This part holds the steering pivot of one robot wheel. It hangs under a carrier plate, whose underside is the datum; depths are measured down from it on the pivot's axis.

- A gearbox comes through the plate: a 44 mm round nose reaching 30 mm down, with four M4 screws on a 44 mm square.
- Two 20 × 37 × 9 mm ball bearings lie at depths of 38 to 47 and 62 to 71 mm. They arrive already fitted on the kingpin, which goes in from above.
- A 25 × 35 × 5 mm lip seal closes the lower end round the kingpin.
- The turning leg starts at a depth of 84 mm.
- On the inboard side, stay within 50 mm of the axis.
- The wheel pushes up with 200 N, 48 mm off the axis. A skid adds 160 N sideways at the floor, 222 mm down.
- Wet floors, outdoor use; 600 a year, and mass matters.

Gearbox, bearings and seal share one axis, so I want all their seats cut in one clamping. A block milled from 56 mm square 6061 bar, 77 mm tall, allows that from above.

The bores step down from the top: 44 mm for the gearbox, 32 mm deep; 37 mm for both bearings; 35 mm for the seal. The last step leaves a 1 mm ledge under the lower bearing. The wheel's 200 N pushes the other way, so a groove above the upper bearing takes a circlip. Chamfers lead the bearings and seal in.

The skid and the wheel's offset together put about 36 Nm on the bearings, so the metal round their seats stays at least 4 mm thick. The corners carry less. Four 11 mm holes, 54 mm deep from below, take out 55 g, and each face has a flute 3.5 mm deep. The holes end 5 mm short of the M4 drillings. Beside the gearbox's bore they leave 1.5 mm, the thinnest wall.

CAD program (CadQuery, mm):

```python
"""Steering housing. z runs up the pivot's axis from the floor; the carrier plate's underside, the datum for depths, is at z = 222."""

import cadquery as cq

DROOP = 15
BLOCK_TOP = 207
CARRIER_Z = BLOCK_TOP + DROOP
HOUSING_W, HOUSING_Z, HOUSING_R = 56, 145, 4
FLUTE_W, FLUTE_FLOOR_W, FLUTE_DEPTH, FLUTE_R = 28, 16, 3.5, 11
STEER_BEARING_Z = (151, 175)
GEARBOX_D = 44
GEARBOX_SCREW = 22
GEARBOX_SEAT_Z, CORE_AT, CORE_D, CORE_DEPTH = 190, 20.5, 11, 54
B6904 = (20, 37, 9)
KINGPIN_SEAL = (25, 35, 5)
BORE_CLIPS = {B6904: (39, 1.6, 1.5)}  # DIN 472: groove, its width, the clip's thickness
SEAT_6904 = B6904[1]  # H7: the lower bearing slides through the upper one's seat
GEARBOX_THREAD = 16
PITCH = {3: 0.5, 4: 0.7, 5: 0.8, 6: 1.0, 8: 1.25}


def tapped(body, z, spacing, size, depth):
    """Blind threads, drilled three pitches deeper."""
    top = cq.Workplane("XY", origin=(0, 0, z))
    return (
        body.copyWorkplane(top)
        .rarray(spacing, spacing, 2, 2)
        .hole(size, depth)
        .copyWorkplane(top)
        .rarray(spacing, spacing, 2, 2)
        .hole(round(size - PITCH[size], 1), depth + 3 * PITCH[size])
    )


def bore(lead=0.5, seat_lead=1):
    """The stepped bore: seal, one seat for two bearings with a groove for the clip above them, gearbox."""
    seal_r, seat_r, gearbox_r = KINGPIN_SEAL[1] / 2, SEAT_6904 / 2, GEARBOX_D / 2
    clip_d, clip_w, _ = BORE_CLIPS[B6904]
    clip_z = STEER_BEARING_Z[1] + B6904[2]
    return (
        cq.Workplane("XZ")
        .polyline([
            (0, HOUSING_Z),
            (seal_r + lead, HOUSING_Z),
            (seal_r, HOUSING_Z + lead),
            (seal_r, STEER_BEARING_Z[0]),
            (seat_r, STEER_BEARING_Z[0]),
            (seat_r, clip_z),
            (clip_d / 2, clip_z),
            (clip_d / 2, clip_z + clip_w),
            (seat_r, clip_z + clip_w),
            (seat_r, GEARBOX_SEAT_Z - seat_lead),
            (seat_r + seat_lead, GEARBOX_SEAT_Z),
            (gearbox_r, GEARBOX_SEAT_Z),
            (gearbox_r, CARRIER_Z - lead),
            (gearbox_r + lead, CARRIER_Z),
            (0, CARRIER_Z),
        ])
        .close()
        .revolve(360, (0, 0), (0, 1))
    )


bottom = cq.Workplane("XY", origin=(0, 0, HOUSING_Z))

flute = (
    bottom.polyline([
        (-FLUTE_W / 2, HOUSING_W / 2),
        (-FLUTE_FLOOR_W / 2, HOUSING_W / 2 - FLUTE_DEPTH),
        (FLUTE_FLOOR_W / 2, HOUSING_W / 2 - FLUTE_DEPTH),
        (FLUTE_W / 2, HOUSING_W / 2),
    ])
    .close()
    .extrude(CARRIER_Z - HOUSING_Z)
    .edges("|Z")
    .edges("<Y")
    .fillet(FLUTE_R)
)

housing = (
    cq.Workplane("XY", origin=(0, 0, HOUSING_Z))
    .rect(HOUSING_W, HOUSING_W)
    .extrude(CARRIER_Z - HOUSING_Z)
    .edges("|Z")
    .fillet(HOUSING_R)
)
for angle in (0, 90, 180, 270):
    housing = housing.cut(flute.rotate((0, 0, 0), (0, 0, 1), angle))

housing = housing.cut(bore())
housing = tapped(housing, CARRIER_Z, 2 * GEARBOX_SCREW, 4, GEARBOX_THREAD)

cores = (
    cq.Workplane("XY", origin=(0, 0, HOUSING_Z))
    .rarray(2 * CORE_AT, 2 * CORE_AT, 2, 2)
    .circle(CORE_D / 2)
    .extrude(CORE_DEPTH)
)
housing = housing.cut(cores)

result = housing
```
